Design the middle bone of a robot hand's thumb. Datum: its root pin, x toward the tip, z toward the back of the thumb, y across.

- Root pin (0, 0): 2 mm, turns in the previous bone, whose cheeks are 10.4 mm apart and 16 mm over all, and end in a round that reaches up to 9.5 mm from the pin.
- Drive pin: 2 mm, 6 mm from the root pin, 80 degrees below x. Two links, one each side at 3.3 to 4.8 mm from the mid-plane, load it with up to 470 N together.
- Tip joint (24, 0): 2 mm pin. The tip's lug is 6 mm wide.
- Two more links, in the same layers, cross from (3.9, 4.6) to (27.9, −4.6) and swing as the thumb bends. Their rear ends turn on a 2 mm pin that is fixed in the previous bone's cheeks and runs right across, over the back of this bone.
- Every pin must stay put without glue.
- A thin band is slid on from the front and bonded round it.
- Overall width: 17 mm at most.
- 100 a year.

The links decide the shape. At the root they run outside the bone, and at the tip inside it. So it begins as a 6 mm lug, with the drive links beside it, and opens into a fork 10.4 mm wide inside.

The fork's cheeks are 2.8 mm thick, 16 mm over all. A bridge on the pad side joins them to each other and to the lug; the rest of the channel is open so that the crossing links can swing.

470 N on a 2 mm pin in a 6 mm lug is 39 MPa of bearing pressure. The eye keeps 1.6 mm of metal round the pin, about 25 MPa in shear. Aluminium 6061-T6 bears that; a printed nylon bone would creep.

It is milled from bar. All three pin holes are reamed to 1.98 mm, so the pins are held here and turn in the neighbours. Black anodising finishes it, with the holes masked.

The model, in build123d:

```python
"""Thumb middle."""

import math
from collections import namedtuple
from build123d import *

Y = Vector(0, 1, 0)
SIDES = (1, -1)
CHEEK = (5.2, 8)
LUG = (-3, 3)
CRANK = 6
PIN_FAST = 1.98
CHEEK_EDGE, INSIDE_R, CHANNEL_R = 1, 2.5, 4.1  # a cheek's outer edge, and the corners that the mill leaves
THUMB_MIDDLE_ROOM, THUMB_MIDDLE_STEP = (((6.5, 37), (9, -4.1)), ((13.5, 37), (-4.1, -9))), 10.8
SEAT_HALF = 9.5
THUMB_LENGTHS = (47, 24)
THUMB_HEEL_ANGLE = 80


def sin(angle):
    return math.sin(math.radians(angle))


def cos(angle):
    return math.cos(math.radians(angle))


def tan(angle):
    return math.tan(math.radians(angle))


def polar(r, angle, z=0):
    return Vector(r * cos(angle), r * sin(angle), z)


Drilled = namedtuple("Drilled", "at along d depth tap thread sink ream", defaults=(0, 0, 0, False))


def plain(at, along, d, depth, ream=False):
    return Drilled(Vector(at), Vector(along), d, depth, ream=ream)


def drill(holes):
    """Cuts the holes, with their drill points, threads and countersinks, from the part being built."""
    tools = []
    for h in holes:
        r = h.d / 2
        mouth = [(h.sink / 2, -1), (h.sink / 2, 0), (r, h.sink / 2 - r)] if h.sink else [(h.tap / 2, -0.1), (h.tap / 2, h.thread), (r, h.thread)] if h.tap else [(r, -0.1)]
        outline = [(0, mouth[0][1]), *mouth, (r, h.depth), (0, h.depth + r / tan(59))]
        tools.append(Plane(h.at, z_dir=h.along) * Solid.revolve(Face(Wire.make_polygon([(x, 0, z) for x, z in outline])), 360, Axis.Z))
    add(tools, mode=Mode.SUBTRACT)


def block(x, y, z, radius=0, mode=Mode.ADD):
    """A block between the limits given for each axis, its upright edges rounded, in the part being built."""
    with BuildSketch(Plane.XY.offset(min(z))) as plan:
        with Locations((sum(x) / 2, sum(y) / 2)):
            size = abs(x[1] - x[0]), abs(y[1] - y[0])
            RectangleRounded(*size, radius) if radius else Rectangle(*size)
    extrude(plan.sketch, abs(z[1] - z[0]), mode=mode)


def prism(face, plane, start, end, mode=Mode.ADD):
    """Extrudes a flat outline between two offsets of a plane, in the part being built."""
    extrude(plane.offset(start) * face, end - start, dir=plane.z_dir, mode=mode)


def lobes(*circles):
    """The outline of a belt round circles (x, y, r), given anticlockwise; one with a negative radius presses the belt in from outside."""
    pairs = list(zip(circles, circles[1:] + circles[:1]))
    normals = [math.degrees(math.atan2(b[1] - a[1], b[0] - a[0]) - math.acos((a[2] - b[2]) / math.dist(a[:2], b[:2]))) for a, b in pairs]
    on = lambda c, angle: Vector(c[:2]) + polar(c[2], angle)
    edges = []
    for k, (a, b) in enumerate(pairs):
        before, after = normals[k - 1], normals[k]
        wrap = (after - before) % math.copysign(360, a[2])
        edges += [Edge.make_three_point_arc(on(a, before), on(a, before + wrap / 2), on(a, after)), Edge.make_line(on(a, after), on(b, after))]
    return Face(Wire(edges))


SIDE_VIEW = Plane.XZ
THUMB_HEEL = (CRANK * cos(THUMB_HEEL_ANGLE), -CRANK * sin(THUMB_HEEL_ANGLE))


def pin_holes(places, d, layer=LUG):
    return [plain((x, -layer[0], z), -Y, d, layer[1] - layer[0] + 1, ream=True) for x, z in places]


def cheek_holes(d, *places):
    return pin_holes(places, d, (-CHEEK[1], CHEEK[1]))


def cheeks(outline, room):
    """Starts the part being built as a phalanx: a bar of this outline, its edges rounded, hollowed to two side walls."""
    prism(outline, SIDE_VIEW, -CHEEK[1], CHEEK[1])
    fillet(edges().group_by(Axis.Y)[0] + edges().group_by(Axis.Y)[-1], CHEEK_EDGE)
    for x, z in room:
        block(x, (-CHEEK[0], CHEEK[0]), z, CHANNEL_R, Mode.SUBTRACT)


def narrow(x, z, half):
    """Cuts both sides of the part being built down to this half width, between the limits."""
    for s in SIDES:
        block(x, (s * half, s * 2 * SEAT_HALF), z, mode=Mode.SUBTRACT)


def thumb_middle_outline():
    return lobes((0, 0, 3.2), (*THUMB_HEEL, 2.6), (12.4, -6.5, 2), (THUMB_LENGTHS[1], 0, 7.5), (12.4, 6.5, 2), (7.8, 3.2 + INSIDE_R, -INSIDE_R))


def thumb_middle_holes():
    return pin_holes([(0, 0), THUMB_HEEL], PIN_FAST) + cheek_holes(PIN_FAST, (THUMB_LENGTHS[1], 0))


with BuildPart() as part:
    cheeks(thumb_middle_outline(), THUMB_MIDDLE_ROOM)
    narrow((-5, THUMB_MIDDLE_STEP), (-10, 10), LUG[1])
    drill(thumb_middle_holes())

result = part.part
```
